- Needed: the deck above a drone's battery bay. It ties the lower ends of four arm mounts together and carries the power connections.
- Datum: tower axis; x right, y to the rear.
- Walls are 189 mm across flats inside. Corner strips 4.5 mm thick start 28.6 mm off each face's middle.
- Arm mounts stand on top at the diagonal faces: two M3 threads each, at radius 89.2 and ±11 mm across. At full thrust each pulls outward with 0.57 kN.
- Two battery sockets, bodies 13 x 26 mm (x by y), at x = 64, y = ±31. Their M3 nuts sit 12 mm to either side in x.
- A power board on four M3 standoffs, 44 mm from the axis on x and y.
- A battery guide below, with M3 nuts at x = ±15, y = -81.
- Signal leads in 12 mm grommets at (±78, 0) and (-69, -18).
- Warm air from the batteries must rise through. 100 a year.

The four arm mounts pull against one another through this plate, so it is a single sheet: 6061-T6, 3 mm, laser-cut and tumbled.

Two neighbouring mounts pull with 2 x 0.57 x cos 45° = 0.8 kN across the middle. The section left there, after all openings, is about 280 mm², so the mean stress is 3 MPa. That leaves metal to spare for large openings.

A 64 mm hole in the centre and a slot of 56 x 24 mm near the rear let the warm air up.

The octagon clears the walls by 0.2 mm and is notched round the corner strips with 0.3 mm of play, so the finished deck can be lowered between them.

The socket openings are 13.8 x 26.8 mm, 0.4 mm clear all round. All M3 screws have 3.4 mm holes. The three lead holes are 12 mm, to suit the grommets.

CAD program (build123d, mm):

```python
"""Power deck."""

import math
from build123d import *

FLATS = 192
SKIN = 1.5
DECK = 3
OUTER = FLATS / 2
INNER = OUTER - SKIN
CORNER = 22.5
SLANT = math.tan(math.radians(CORNER))
FACE_HALF = INNER * SLANT
FACES = range(0, 360, 45)
ARMS = {"front left": 225, "front right": 315, "rear right": 45, "rear left": 135}
STRIP_LEG, STRIP_T = 10.5, 4.5
CLEAR = {2: 2.4, 2.5: 2.9, 3: 3.4, 4: 4.5, 5: 5.5}
BLOCK_SCREW_R = 89.2
BLOCK_SCREW_U = 11
GUIDE_SCREWS = [(-15, -81), (15, -81)]
QS8 = (13, 26)
PACK_SOCKETS, SOCKET_EAR = [(64, -31), (64, 31)], 12
PACK_SOCKET_SCREWS = [(x + side * SOCKET_EAR, y) for x, y in PACK_SOCKETS for side in (-1, 1)]
POWER_BOARD_HOLES = [(44, 0), (0, 44), (-44, 0), (0, -44)]
TRUNK = (-78, 0)
PICTURE_WAY = (78, 0)
BUTTON_WAY = (-69, -18)
WAY_HOLE = 12


def turn(angle, x, y=0):
    """The point (x, y) turned about the origin."""
    c, s = math.cos(math.radians(angle)), math.sin(math.radians(angle))
    return (x * c - y * s, x * s + y * c)


def outline(points, plane=Plane.XY):
    """A sketch through points; a third number rounds that corner."""
    area = sum(a[0] * b[1] - a[1] * b[0] for a, b in zip(points, [*points[1:], points[0]]))
    with BuildSketch(plane) as sketch:
        Polygon(*[p[:2] for p in (points if area > 0 else points[::-1])], align=None)
        for x, y, radius in (p for p in points if len(p) > 2):
            fillet(sketch.vertices().sort_by_distance((x, y, 0))[0], radius)
    return sketch.sketch


def holes(d, points):
    """Round holes in the sketch being built."""
    with Locations(*points):
        Circle(d / 2, mode=Mode.SUBTRACT)


STRIP_END = FACE_HALF - STRIP_LEG
BLOCK_SCREWS = [turn(a, BLOCK_SCREW_R, side * BLOCK_SCREW_U) for a in ARMS.values() for side in (-1, 1)]


def bulkhead():
    """An octagon that clears the panels, notched round the corner strips."""
    edge, notch, u = INNER - 0.2, INNER - STRIP_T - 0.3, STRIP_END - 0.3
    with BuildSketch() as plate:
        add(outline([turn(a, *p) for a in FACES for p in ((notch, -u), (edge, -u), (edge, u), (notch, u), (notch, notch * SLANT))]))
        holes(CLEAR[3], BLOCK_SCREWS)
    return plate.sketch


POWER_DECK_WAYS = [TRUNK, PICTURE_WAY, BUTTON_WAY]

with BuildPart() as deck:
    with BuildSketch():
        add(bulkhead())
        holes(CLEAR[3], POWER_BOARD_HOLES + GUIDE_SCREWS + PACK_SOCKET_SCREWS)
        holes(64, [(0, 0)])
        with Locations(*PACK_SOCKETS):
            RectangleRounded(*(size + 0.8 for size in QS8), 1, mode=Mode.SUBTRACT)  # QS8 panel socket
        with Locations((0, 70)):
            SlotOverall(56, 24, mode=Mode.SUBTRACT)
        holes(WAY_HOLE, POWER_DECK_WAYS)
    extrude(amount=DECK)

result = deck.part
```
